The ultrasonic probe of a crawler sits in a plastic block that slides up into a metal cradle. A screw from above locks the block, and it is undone by hand, on site, to change the probe.

- Thread in the cradle: M4, 4.8 mm long, vertical. Datum is the top of its boss.
- The block's flat acetal top lies 9.5 mm below the datum when locked.
- Above the boss there is open space for fingers.
- Finger-tight, it should press with about 100 N. If the probe jams upward, up to 500 N can come through; a small mark in the plastic is then acceptable.
- Wet or gloved hands, salt water.
- 150 a year, plus spares, since such screws get lost.

100 N on an M4 thread needs about 0.2 x 100 x 4 = 80 N·mm. On a head 12 mm across that is 13 N at the rim, easy for wet fingers on a knurl. The head is 7 mm high, enough for a finger and thumb. Smooth and wet, at a friction of perhaps 0.15, the rim would need a pinch of 80 / (0.15 x 12) = 44 N, which is hard work in gloves. So it has a straight knurl: 47 grooves, 0.8 mm apart and 0.3 mm deep.

The screw is turned from 316 in one piece and passivated, so it doesn't rust into its cradle. Its tip is chamfered to a flat 2.8 mm across, which puts 16 N/mm² on the acetal when locked. In a jam, 500 N would sink the chamfer until the full 4 mm shank bears, at 40 N/mm².

The thread is 8.6 mm long and ends in a relief. Above it a 6 mm collar lifts the head clear of the boss. When the screw locks, the collar still stands 1.1 mm off, so it is always the tip that tightens.

CAD program (build123d, mm):

```python
"""Thumb screw."""

from build123d import *

Z = Vector(0, 0, 1)
DOWN = (Align.CENTER, Align.CENTER, Align.MAX)
PITCH = {2: 0.4, 2.5: 0.45, 3: 0.5, 4: 0.7, 5: 0.8, 6: 1, 8: 1.25, 10: 1.5}
LEAD = 0.3  # lead-in chamfers
KNURL = (47, 0.3)  # grooves round the head, 0.8 mm apart, and their depth


def at(point, way=Z, clock=None):
    """A place whose z points along way, and whose x points along clock."""
    return Location(Plane(point, x_dir=clock, z_dir=way))


def holes(points, way, d, depth, mouth=0):
    """Plain holes into a face that looks along way; mouth is the width of a 90 degree countersink."""
    with Locations(*[at(p, way) for p in points]):
        Cylinder(d / 2, depth, align=DOWN, mode=Mode.SUBTRACT)
        if mouth:
            Cone(d / 2, mouth / 2, (mouth - d) / 2, align=DOWN, mode=Mode.SUBTRACT)


def half_section(*points):
    return Face(Wire.make_polygon([(r, 0, z) for r, z in points]))


def stepped(start, outside, inside=(), lead=LEAD):
    """The half section of a turned piece from z = start: (diameter, z where it ends) outside and inside. Outer corners are chamfered, except where an edge is too short for it."""
    def steps(rows):
        return [(d / 2, z) for (d, end), begin in zip(rows, [start] + [z for _, z in rows]) for z in (begin, end)]

    outline = steps(outside) + (steps(inside) if inside else [(0, start), (0, outside[-1][1])])[::-1]
    points = []
    for before, here, after in zip(outline[-1:] + outline, outline, outline[1:] + outline[:1]):
        a, b = Vector(before) - Vector(here), Vector(after) - Vector(here)
        if lead and here[0] and b.cross(a).Z > 0 and min(a.length, b.length) > 2.2 * lead:
            points += [tuple(Vector(here) + v.normalized() * lead)[:2] for v in (a, b)]
        else:
            points.append(here)
    return half_section(*points)


def make_knob(d, high, neck, collar, thread, length):
    """A screw with its tip at z = 0 and a straight knurl on its head. Its thread is drawn plain."""
    with BuildPart() as knob:
        revolve(stepped(0, [(thread, length - 2), (thread - 1.4 * PITCH[thread], length), *([(neck, length + collar)] if collar else []), (d, length + collar + high)], lead=0.6), Axis.Z)
        count, deep = KNURL
        groove = Face(Wire.make_polygon([(-deep, 0), (0.05, -deep - 0.05), (0.05, deep + 0.05)]))  # 90 degrees, from just outside the rim
        with PolarLocations(d / 2, count):
            add(Solid.extrude(Pos(0, 0, length + collar) * groove, Z * high), mode=Mode.SUBTRACT)
    return knob.part


with BuildPart() as screw:
    add(make_knob(12, 7, 6, 1.4, 4, 10.6))
    holes([(0, 0, screw.part.bounding_box().max.Z)], Z, 4, 0.8)

result = screw.part
```
